A slowly turning shaft in a hand tool runs in a frame wall 8 mm thick, and an adjustable guide 13 mm wide sits against the wall's outer face; both have 19.05 mm bores. The shaft's journal is 12.65 mm, but its hexagon, 18 mm over the corners, has to pass through the wall's bore at assembly, so something removable must fill the space between, over the full 21 mm from the wall's inner face to the guide's outer one. The bearing in the wall carries about 7 kN standing still and 5 kN while turning, with a drop of oil now and then, and a set screw in the guide clamps on its outside. Yearly need: 4,000.

The space asks for a plain sleeve, and the hard shaft for a softer partner that runs on little oil, so I choose phosphor bronze. In the wall, 7,000 N over 12.7 x 8 mm is about 70 MPa at rest, and about 50 MPa while the shaft turns, which is slow and only by hand.

The bore is 12.7 mm, 0.05 mm larger than the journal. The outside is 19.0 mm, 0.05 mm smaller than the bores, so the sleeve slips out by hand when the shaft has to pass or the guide is reset. Its length of 21 mm carries wall and guide on one surface. Both outer edges have 0.5 mm chamfers to find the bores. It is turned from bar, with bore and outside cut in one chucking so that they run true to each other.

CAD program (CadQuery, mm):

```python
"""Bushing. It slips into frame and guide, and comes out to let the hexagon pass."""

import cadquery as cq

JOURNAL = 12.7
BUSH_D = 19.05
PLAY = 0.05                               # running clearance, on the diameter
NEAR_Y = (-19.5, -11.5)
GUIDE_W = 13
GUIDE_Y = NEAR_Y[0] - GUIDE_W

BUSH_L, BUSH_SEAT = NEAR_Y[1] - GUIDE_Y, BUSH_D - PLAY

result = (
    cq.Workplane("XY")
    .circle(BUSH_SEAT / 2)
    .extrude(BUSH_L)
    .faces("<Z or >Z")
    .edges()
    .chamfer(0.5)
    .faces(">Z")
    .workplane()
    .hole(JOURNAL)
)
```
